- Job: keep two small ball bearings in the boss of a motor housing, against a wave spring of 20 N.
- Datum: the boss's end face, 26 mm across, on the shaft's axis. The near bearing lies flush with it.
- Bearing: outside 16 mm; its outer ring begins at 10.9 mm, its turning inner ring ends at 10.6.
- The shaft's collar, 10.4 mm across, turns with the inner ring.
- The boss has three M2.5 threads at radius 10.5 mm, 120° apart.
- A rotor hub turns 3.0 mm in front of the boss. A driver reaches the threads through holes in it.
- Up to 1,600 rpm, dry, in a closed housing.
- 20 a year.

The part only has to overlap the bearing's outer ring and touch nothing that turns. A flat ring does this, laser-cut from 1 mm stainless sheet with its holes.

The bore is 13 mm. It covers the 16 mm outer ring by 1.5 mm all round and clears the 10.6 mm inner ring by 1.2. The outside is 26 mm, like the boss.

Three 2.7 mm holes at radius 10.5 take M2.5 button screws. They leave 1.15 mm to the outer edge and 2.65 to the bore.

The sheet's thickness is settled by the hub 3.0 mm away: 1 mm of plate and 1.4 of screw head leave 0.6 of air. At 20 N, or about 7 N a screw, 1 mm of steel is ample.

The part in FreeCAD (millimetres):

```python
"""Bearing retainer."""

import math
import FreeCAD as App
import Part
from FreeCAD import Vector

CLEAR = {2: 2.2, 2.5: 2.7, 3: 3.4, 4: 4.5, 5: 5.5}
ROTOR_BOSS_D = 26
RETAINER_T, RETAINER_BORE, RETAINER_R, RETAINER_SCREWS = 1, 13, 10.5, [98, 218, 338]


def polar(r, angle, z=0):
    return Vector(r * math.cos(math.radians(angle)), r * math.sin(math.radians(angle)), z)


RETAINER_SPOTS = [polar(RETAINER_R, a) for a in RETAINER_SCREWS]

retainer = Part.makeCylinder(ROTOR_BOSS_D / 2, RETAINER_T)
retainer = retainer.cut(Part.makeCylinder(RETAINER_BORE / 2, RETAINER_T))
for spot in RETAINER_SPOTS:
    retainer = retainer.cut(Part.makeCylinder(CLEAR[2.5] / 2, RETAINER_T, spot))

result = retainer
Part.show(result)
```
